Design the left upright that carries one end of a robot's 11 kg moving bridge. Lengths run back from the front end of its foot, heights up from its sole. M6 screws enter from below at 10, 362, 480 and 616 mm, and 8 mm dowels at 23 and 629 mm. A 15 mm wide profile rail, 470 mm long, starts at 166 mm on a seat 233 mm high, its centre line 7.5 mm inside the outer face. It is the straight reference for the bridge, and its blocks hang to 4 mm above the seat. Ball-screw supports bolt to the outer face, M6 at 213 and 619.5 mm, 186 and 224 mm high, and push with up to 250 N. Another drive passes through from 375 to 454 mm, 32 mm high, and a cable chain from 494 to 516 mm, 65 mm high. The rail takes twelve M3 screws, 40 mm apart from 181 mm. The outer face also takes the M5 studs of three wall stays, at 126, 313.5 and 591 mm, 225, 148 and 155 mm high, and a home sensor's M3 screw at 202 mm, 173 mm high. The motor plate bolts to the rear end, M5 at 73 and 133 mm high. A sheet liner is screwed to the inner face, M4 at 533 mm, 115 and 151 mm high. Two M4 screws pass through from outside into a bar between the uprights, at 469 mm, 64 and 71.5 mm high. 120 a year.

The rail must be straight, so its seat and a side edge are cut in one pass on a solid plate: 6061 aluminium, 20 mm thick, 636 mm long. The edge is a lip 3 mm thick on the rail's inner side. It rises 2.5 mm above the seat, enough to press the rail against, and stays 1.5 mm under the blocks. Beside it the top of the plate is 15 mm thick, exactly the rail's width.

Six pockets, 11 mm deep, take weight out of the outer face and leave a 9 mm web, or 4 mm in the thinner top. Unpocketed ribs remain where the ball-screw supports bolt on. The pockets' 10 mm corner radii allow a large cutter.

An arch 96 mm wide and 53 mm high lets the other drive through. A notch 30 mm wide and 73 mm high clears the chain. Dowel holes are reamed 0.02 mm over size, so the frame slips on and still locates.

The part in CadQuery (millimetres):

```python
"""Left frame.

x runs to the right, y back and z up. The front end of its foot is at y = 24, its sole at z = 57 and its outer face at x = -370.
"""

import cadquery as cq

PITCH = {3: 0.5, 5: 0.8, 6: 1}
LEAD_IN = 0.4
SLIP = 0.02

FOOT_YS = (34, 640)
SEAT = 57
BAY, FRAME_T, FRAME_YS, FRAME_TOP, STEP_Z, STEP_T = 350, 20, (24, 660), 290, 235, 5
FRAME_OUT = BAY + FRAME_T
FRAME_MID = BAY + FRAME_T / 2
ARCH_YS, ARCH_TOP, POCKET_T, POCKET_R = (398, 494), 110, 11, 10
LOOP_YS, LOOP_TOP, LOOP_WAY_R = (514, 544), 130, 6.5  # the notch for the X2 chain
POCKETS = [((45, 372), (78, 124)), ((556, 625), (78, 124)), ((45, 330), (148, 218)), ((345, 600), (148, 218)), ((45, 195), (232, 274)), ((262, 618), (232, 274))]
Y_RAIL_X, Y_RAIL_L, Y_RAIL_Y = BAY + (FRAME_T + STEP_T) / 2, 470, 425
RAIL_W, RAIL_PITCH, RAIL_SCREWS = 15, 40, 12
Y_MOTOR_Z = 160
DATUM_EDGE = (3, 2.5, 6)
BOLT_YS = (*FOOT_YS, 386, 504)
DOWEL_D = 8
SUPPORT_SPOTS = [(y, z) for y in (237, 643.5) for z in (243, 281)]
STAY_SPOTS = [(150, 282), (337.5, 205), (615, 212)]
SLOT_BAR_SPOTS = [(493, 121), (493, 128.5)]
LINER_SPOTS = [(557, 172), (557, 208)]
SENSOR_SPOT = (226, 230)


def panel(ys, zs, depth, radius):
    """A rounded panel between these limits, that goes in from the outer face."""
    return (
        cq.Workplane("YZ", origin=(-FRAME_OUT, sum(ys) / 2, sum(zs) / 2))
        .rect(ys[1] - ys[0], zs[1] - zs[0])
        .extrude(depth)
        .edges("|X")
        .fillet(radius)
    )


def tapped(body, face, points, d, reach):
    """Blind tapped holes for screws that reach this far into the face."""
    thread = reach + 2 * PITCH[d]
    for diameter, depth in ((d, thread), (d - PITCH[d], thread + 2 * PITCH[d])):
        body = body.copyWorkplane(face).pushPoints(points).circle(diameter / 2).cutBlind(depth)
    return body


# each looks into the frame
outside = cq.Workplane("YZ", origin=(-FRAME_OUT, 0, 0))
sole = cq.Workplane("XY", origin=(-FRAME_MID, 0, SEAT))
top = cq.Workplane("YX", origin=(-Y_RAIL_X, Y_RAIL_Y, FRAME_TOP))
back = cq.Workplane("XZ", origin=(-FRAME_MID, FRAME_YS[1], Y_MOTOR_Z))

frame = (
    cq.Workplane("YZ", origin=(-FRAME_OUT, 0, 0))
    .polyline([(FRAME_YS[0], SEAT), (FRAME_YS[1], SEAT), (FRAME_YS[1], FRAME_TOP), (FRAME_YS[0] + 6, FRAME_TOP)])
    .close()
    .extrude(FRAME_T)
    .cut(panel(ARCH_YS, (0, ARCH_TOP), FRAME_T, POCKET_R))
    .cut(panel(LOOP_YS, (0, LOOP_TOP), FRAME_T, LOOP_WAY_R))
)
step = cq.Workplane("XY").box(STEP_T, FRAME_YS[1] - FRAME_YS[0], FRAME_TOP - STEP_Z, centered=False)
frame = frame.cut(step.translate((-BAY - STEP_T, FRAME_YS[0], STEP_Z)))
for ys, zs in POCKETS:
    frame = frame.cut(panel(ys, zs, POCKET_T, POCKET_R))

# tapped holes: frame bolts, Y rail, Y screw supports, tie, stays and sensor
rail_spots = [(RAIL_PITCH * (k - (RAIL_SCREWS - 1) / 2), 0) for k in range(RAIL_SCREWS)]
frame = tapped(frame, sole, [(0, y) for y in BOLT_YS], 6, 13)
frame = tapped(frame, top, rail_spots, 3, 4.5)
frame = tapped(frame, outside, SUPPORT_SPOTS, 6, 6)
frame = tapped(frame, back, [(0, -30), (0, 30)], 5, 10)
frame = tapped(frame, outside, STAY_SPOTS, 5, 8)
frame = tapped(frame, outside, [SENSOR_SPOT], 3, 5)

# through holes: M4 threads for the liner, clearance for the slot bar's screws
frame = frame.copyWorkplane(outside).pushPoints(LINER_SPOTS).circle(4 / 2).cutBlind(FRAME_T)
frame = frame.copyWorkplane(outside).pushPoints(SLOT_BAR_SPOTS).circle(4.5 / 2).cutBlind(FRAME_T)

# dowel holes, reamed in the piece that slips onto them
frame = (
    frame.copyWorkplane(sole)
    .pushPoints([(0, y + 13) for y in FOOT_YS])
    .circle((DOWEL_D + SLIP) / 2)
    .cutBlind(12)
)
frame = (
    frame.faces("<Z")
    .edges("%CIRCLE")
    .filter(lambda e: e.radius() > DOWEL_D / 2)
    .chamfer(LEAD_IN)
)

# datum edge of the Y rail
datum = cq.Workplane("XY").box(DATUM_EDGE[0], Y_RAIL_L, DATUM_EDGE[1] + DATUM_EDGE[2], centered=False)
frame = frame.union(datum.translate((RAIL_W / 2 - Y_RAIL_X, Y_RAIL_Y - Y_RAIL_L / 2, FRAME_TOP - DATUM_EDGE[2])))

result = frame
```
